When a driverless vehicle stops over its charging station, two sprung shoes rise and touch its underside. This part is the contact that a shoe touches.

- Current: 40 A at 24 V.
- The shoe is 15 mm wide and 20 mm long. It may land 5 mm off to either side and 30 mm off along the vehicle, and it slides a little as it lands.
- The part lies flat under an insulating block. M4 screws from below hold it, 35 mm to each side of its middle along the vehicle.
- The charging lead's M4 stud passes up through it 12 mm from the middle, also along the vehicle.
- The opposite pole's contact is centred 64 mm away.
- Nothing may stand out below the contact face.
- 200 a year.

Copper carries the current with the least heating at the contact, and a flat strip can be laser cut without a tool. The strip is 30 × 100 mm. The shoe needs 15 + 2 × 5 = 25 mm across and 20 + 2 × 30 = 80 mm along, so it always lands on metal. With the other pole 64 mm away, 34 mm stay open between the two.

The screws set the thickness. An M4 countersink that sinks the head 0.25 mm under the face is 2.5 mm deep, so it would break through a 2 mm sheet; 3 mm holds it. Stud and screws all enter from below in such countersinks, and the shoe slides over them.

At the stud about 70 mm² of copper remain, so 40 A is only 0.6 A/mm². The ends are rounded to 5 mm, and tumbling takes off the sharp edges that would scrape the shoe.

CAD program (build123d, mm):

```python
"""Charge strip."""

import math
from functools import cache
from build123d import *

SINK = 0.25  # a countersunk head lies this far under its face
CHARGE_STRIP = (30, 100, 3)
CHARGE_STUD = 12
CLEARANCE = {2.5: 2.9, 3: 3.4, 4: 4.5, 5: 5.5, 6: 6.6, 8: 9, 10: 11}
FLIP = Rot(180, 0, 0)


def outline(*corners, on=Plane.XY):
    """A sketch through corners (u, v). A third number chamfers that corner, a negative one rounds it."""
    with BuildSketch(on) as sketch:
        Polygon(*[c[:2] for c in corners], align=None)
        for u, v, size in (c for c in corners if len(c) > 2):
            corner = min(sketch.vertices(), key=lambda p: math.hypot(p.X - u, p.Y - v))
            chamfer(corner, size) if size > 0 else fillet(corner, -size)
    return sketch.sketch


def half(*corners):
    """The half section of a turned piece, from corners (diameter, z)."""
    return outline(*[(c[0] / 2, *c[1:]) for c in corners], on=Plane.XZ)


@cache
def turned(*corners):
    with BuildPart() as part:
        revolve(half(*corners), Axis.Z)
    return part.part


def sunk(m, depth, hole=None):
    """Clearance and countersink for ISO 10642."""
    mouth, hole = 2.24 * m + 2 * SINK, hole or CLEARANCE[m]
    return turned((0, 0.01), (mouth + 0.02, 0.01), (hole, (hole - mouth) / 2), (hole, -depth), (0, -depth))


def cut(hole, places):
    with Locations(*places):
        add(hole, mode=Mode.SUBTRACT)


def on_face(points, z, down=False):
    return [Pos(x, y, z) * (FLIP if down else Pos()) for x, y in points]


STRIP_SCREWS = (-35, 35)

with BuildPart() as strip:
    with BuildSketch():
        RectangleRounded(*CHARGE_STRIP[:2], 5)
    extrude(amount=CHARGE_STRIP[2])
    cut(sunk(4, CHARGE_STRIP[2]), on_face([(0, y) for y in (*STRIP_SCREWS, CHARGE_STUD)], 0, down=True))

result = strip.part
```
